- Rotating top of an outrunner motor: it joins magnet ring, shaft and propeller. 8,000 a year.
- Datum: the motor's mounting face, z up the axis.
- Steel ring: bore 25.4 H7, outside 27.6 mm, z 5 to 14.5.
- 14 magnets inside the ring, 17° wide each, radius 11.2 to 12.7, top at z 12. They must be evenly spaced.
- Shaft: 5.03 mm in diameter from z 16.2 up, over a 6.5 mm collar.
- A propeller hub is clamped down on this part at z 20.5 by a nut on the shaft.
- Fixed coils reach z 13.5 at radius 9.7 and need cooling air.
- Load: 11 N up, 0.125 N m, 26,000 rpm, from -10 °C; crashes.

At 26,000 rpm everything must run true, so the ring's seat and the shaft's bore are turned on one axis, and the openings are milled afterwards. Strong, light 7075-T6 suits a part that spins and crashes.

The ring is pressed on a spigot of 25.46 h6, which makes it 0.026 to 0.06 mm tight. At -10 °C aluminium shrinks 0.009 mm more than steel, so at least 0.017 remains. The spigot's lower end is a comb with 14 pockets, each 17.4° wide, which space the magnets while the glue sets.

Three spokes rise to a 12 mm hub and taper from 4.7 to 2.3 mm, with a small slot in each. The openings between them let air through the coils. The hub is 4.3 mm high and sits between propeller and collar, so the nut's clamp passes straight through it and doesn't bend the spokes. The roof slopes and clears the coils by over 1.5 mm.

CAD program (CadQuery, mm):

```python
"""Bell."""

import math
import cadquery as cq

SIDES = (1, -1)
EDGE = 0.3
POLES = 14
MAGNET_ARC = 17
RING_D, RING_Z, RING_H = 27.6, 5, 9.5
RING_BORE = 25.4  # the wall carries the magnets' flux at 1.6 T, under the steel's knee
RIM_Z = RING_Z + RING_H
RING_PRESS = 0.06  # H7/u6 on the bell's spigot
SPIGOT_H, BELL_BORE, BELL_ROOF, ROOF_D = 2.5, 23.2, 16.2, 13
MAGNET_TOP = RIM_Z - SPIGOT_H
COMB_H, COMB_ARC = 1.2, MAGNET_ARC + 0.4  # the spigot ends in a comb, with a pocket for each magnet
RIM_H, HUB_D, SEAT_Z, HUB_STEP = 0.9, 12, 20.5, 0.5
SPOKES, SPOKE_ROOT_W, SPOKE_TIP_W, SPOKE_SLOT = 3, 4.7, 2.3, (8.3, 3.7, 1.6)  # slot: radius, length, width
WINDOW_R = 1.1
SHAFT_D = 5


def turned(x, y, degrees):
    a = math.radians(degrees)
    return x * math.cos(a) - y * math.sin(a), x * math.sin(a) + y * math.cos(a)


def bell_profiles():
    """Radius and height of the bell as turned: outside from the spigot up, and inside from the seat down."""
    spigot, low = (RING_BORE + RING_PRESS) / 2, MAGNET_TOP - COMB_H
    outside = [(spigot - EDGE, low), (spigot, low + EDGE), (spigot, RIM_Z), (RING_D / 2, RIM_Z), (RING_D / 2, RIM_Z + RIM_H - EDGE),
               (RING_D / 2 - EDGE, RIM_Z + RIM_H), (HUB_D / 2, SEAT_Z - HUB_STEP), (HUB_D / 2, SEAT_Z)]
    inside = [(SHAFT_D / 2, SEAT_Z), (SHAFT_D / 2, BELL_ROOF + EDGE), (SHAFT_D / 2 + EDGE, BELL_ROOF), (ROOF_D / 2, BELL_ROOF), (BELL_BORE / 2, RIM_Z), (BELL_BORE / 2, low)]
    return outside, inside


def bell_window(radius):
    """The opening between two spokes, out to that radius."""
    root, tip = HUB_D / 2, RING_D / 2
    slope = (SPOKE_TIP_W - SPOKE_ROOT_W) / 2 / (tip - root)
    flank = [(r, SPOKE_ROOT_W / 2 + slope * (r - root)) for r in (0, radius + 1)]
    spoke = cq.Workplane("XY").polyline(flank + [(r, -w) for r, w in reversed(flank)]).close().extrude(SEAT_Z)
    window = cq.Workplane("XY").circle(radius).circle(root + 0.1).extrude(SEAT_Z)
    for i in range(SPOKES):
        window = window.cut(spoke.rotate((0, 0, 0), (0, 0, 1), i * 360 / SPOKES))
    return window.edges("|Z").fillet(WINDOW_R)


def spoke_slots():
    r, length, width = SPOKE_SLOT
    return cq.Workplane("XY").polarArray(r, 0, 360, SPOKES).slot2D(length, width).extrude(SEAT_Z)


def magnet_pockets():
    corners = [turned(r, 0, side * COMB_ARC / 2) for side in SIDES for r in (BELL_BORE / 2 - 1, RING_D / 2)[::side]]
    pockets = cq.Workplane("XY")
    for i in range(POLES):
        angle = MAGNET_ARC / 2 + i * 360 / POLES
        pockets = pockets.polyline([turned(x, y, angle) for x, y in corners]).close()
    return pockets.extrude(MAGNET_TOP)


WINDOW_THROUGH, WINDOW_OPEN = BELL_BORE / 2 - 0.1, RING_D / 2 + 2.5

outside, inside = bell_profiles()
result = (
    cq.Workplane("XZ")
    .polyline(outside + inside)
    .close()
    .revolve(360, (0, 0, 0), (0, 1, 0))
    .cut(bell_window(WINDOW_THROUGH))
    .cut(bell_window(WINDOW_OPEN).translate((0, 0, RIM_Z + RIM_H)))
    .cut(spoke_slots())
    .cut(magnet_pockets())
)
```
